Measured from the front of the nose, x backward.
- Insulates and guides six contacts as a fan module drops onto a board header.
- Header: 0.5 mm square pins in one row at 2 mm pitch. The shroud takes a nose of up to 14.4 x 4 mm, 9 mm deep, with a key slot, 1.5 mm wide and 1 mm deep, in the middle of one long side.
- Module pocket: a slot from x = 9.95 to 11.35 carries the mating forces, up to 30 N. It is 22.8 mm long. Its front wall has a window at each end, 20 mm apart, 3.4 x 2.2 mm. The plug must stay in but float 0.5 mm across.
- Contacts: 1.45 mm wide and 2.2 mm high, loaded from behind on their leads. A 1 mm long hoop, 2.7 mm high, ends at x = 6.55 and must be locked there.
- V-0, up to 40 °C. 500,000 a year.

Each contact has to click in and stay, so every cell gets a sprung pawl behind the hoop. It is 1.2 mm wide, about 3.3 mm long and rooted at the flange, and bends 0.4 mm as the hoop passes. That strains it by roughly 3%, which is why I choose PA6 V0.

The nose tapers to 14.2 x 3.8 mm, with chamfered edges and a key rib on one side. Each pin enters through a funnel that narrows from 1.2 to 0.6 mm, so a slightly bent pin still finds its contact.

A flange 21.6 mm long and 1.2 mm thick sits in the pocket's slot and takes the mating forces. A small barb near each end catches in a window with 0.5 mm to spare each way.

The mould parts at the flange. Six core blades form the cells and shut on pins at the nose, so both ends are held and the thin walls between cells, 0.56 mm at the front, stay even. One side core frees the pawls.

The part in FreeCAD (millimetres):

```python
"""Plug housing. The nose is at x = 0; the contacts come in from +x."""

import math

import FreeCAD as App
import Part
from FreeCAD import Vector

DRAFT = 0.6
FOOT_X = -30.2
WAYS, PITCH = 6, 2
PLUG_X = -42.6
PLUG_L = 14.5
PLUG_W = 14.2
PLUG_T = 3.8
POCKET_X = -33.7
EAR_SPAN, EAR_W, EAR_T, KNOB_SPAN, KNOB = 21.6, 5.4, 1.2, 20, (2.4, 1.2)
EAR_AT = (POCKET_X + FOOT_X - EAR_T) / 2 - PLUG_X
WINDOW_AT, PAWL_AT, PAWL_W = 5.4, 6.7, 1.2
CELL, CELL_FLOOR, CELL_ROOF, CELL_END = (2.6, 1.44), 1, 1, 12.2
CELL_DRAFT = 0.52

WAY_Z = [(i - (WAYS - 1) / 2) * PITCH for i in range(WAYS)]


def drafted(x, size_y, size_z, length, draft, y=0, z=0):
    """Block centred on y and z, narrowing from x along the signed length."""
    height = abs(length)
    inset = height * math.tan(math.radians(draft))
    a, b = size_y / 2, size_z / 2
    block = Part.makeWedge(-a, 0, -b, -b + inset, -a + inset, a, height, b, b - inset, a - inset)
    block.rotate(Vector(0, 0, 0), Vector(0, 0, 1), -90 if length > 0 else 90)
    block.translate(Vector(x, y, z))
    return block


def prism(points, z, height):
    """Outline in x and y, extruded up from z."""
    outline = [Vector(x, y, z) for x, y in points]
    return Part.Face(Part.makePolygon(outline + outline[:1])).extrude(Vector(0, 0, height))


def cells():
    """Each cell's roof ramps down under the pawl, which springs in behind the contact's hoop. The leads leave by a common mouth."""
    roof = [(0, CELL_ROOF - 0.07), (PAWL_AT + 0.3, CELL_ROOF), (PAWL_AT + 3.3, CELL_ROOF + 1), (0, CELL_ROOF + 1)]
    # both are drawn at their wide ends and narrow toward the nose
    cell_growth = 2 * (CELL_END - CELL_FLOOR) * math.tan(math.radians(CELL_DRAFT))
    mouth_growth = 2 * (PLUG_L - CELL_END) * math.tan(math.radians(DRAFT))
    mouth = drafted(
        PLUG_L,
        CELL[0] + 0.22 + mouth_growth,
        WAYS * PITCH + mouth_growth,
        CELL_END - PLUG_L,
        DRAFT,
    )
    bores = [
        drafted(CELL_END, CELL[0] + cell_growth, CELL[1] + cell_growth, CELL_FLOOR - CELL_END, CELL_DRAFT, z=z)
        for z in WAY_Z
    ]
    return mouth.multiFuse(bores).cut(prism(roof, -PLUG_W, 2 * PLUG_W))


def pawl_slots():
    """Frees a pawl over each cell."""
    half = (WAYS - 1) * PITCH / 2 + PAWL_W / 2 + 0.75
    window = Part.makeBox(EAR_AT - WINDOW_AT, PLUG_T, 2 * half, Vector(WINDOW_AT, CELL_ROOF - 1, -half))
    pawls = [
        Part.makeBox(EAR_AT - PAWL_AT, PLUG_T, PAWL_W, Vector(PAWL_AT, CELL_ROOF - 1, z - PAWL_W / 2))
        for z in WAY_Z
    ]
    return window.cut(Part.makeCompound(pawls))


nose = drafted(EAR_AT, PLUG_T + 0.2, PLUG_W + 0.2, -EAR_AT, DRAFT)
front = min(nose.Faces, key=lambda f: f.CenterOfMass.x)
nose = nose.makeChamfer(0.3, front.Edges)

key_rib = drafted(EAR_AT, EAR_W / 2, 1.3, 2.5 - EAR_AT, DRAFT, y=-EAR_W / 4)
front = min(key_rib.Faces, key=lambda f: f.CenterOfMass.x)
key_rib = key_rib.makeChamfer(0.5, [min(front.Edges, key=lambda e: e.CenterOfMass.y)])

ears = Part.makeBox(EAR_T, EAR_W, EAR_SPAN, Vector(EAR_AT, -EAR_W / 2, -EAR_SPAN / 2))
ears = ears.makeFillet(0.5, [e for e in ears.Edges if e.BoundBox.XLength > EAR_T / 2])

tail = drafted(EAR_AT, PLUG_T + 0.2, PLUG_W + 0.2, PLUG_L - EAR_AT, DRAFT)

plug = nose.fuse(key_rib).fuse(ears).fuse(tail)

for z in (-KNOB_SPAN / 2, KNOB_SPAN / 2):  # barbs for the pocket's windows
    barb = prism(
        [(EAR_AT, -KNOB[0] / 2), (EAR_AT, KNOB[0] / 2), (EAR_AT - 0.6, KNOB[0] / 2), (EAR_AT - 0.6, 0.3)],
        z - KNOB[1] / 2,
        KNOB[1],
    )
    plug = plug.fuse(barb)
plug = plug.removeSplitter()

lead_ins = Part.makeCompound([drafted(0, 1.2, 1.2, CELL_FLOOR, 16.5, z=z) for z in WAY_Z])

result = plug.cut(cells()).cut(lead_ins).cut(pawl_slots()).removeSplitter()
Part.show(result)
```
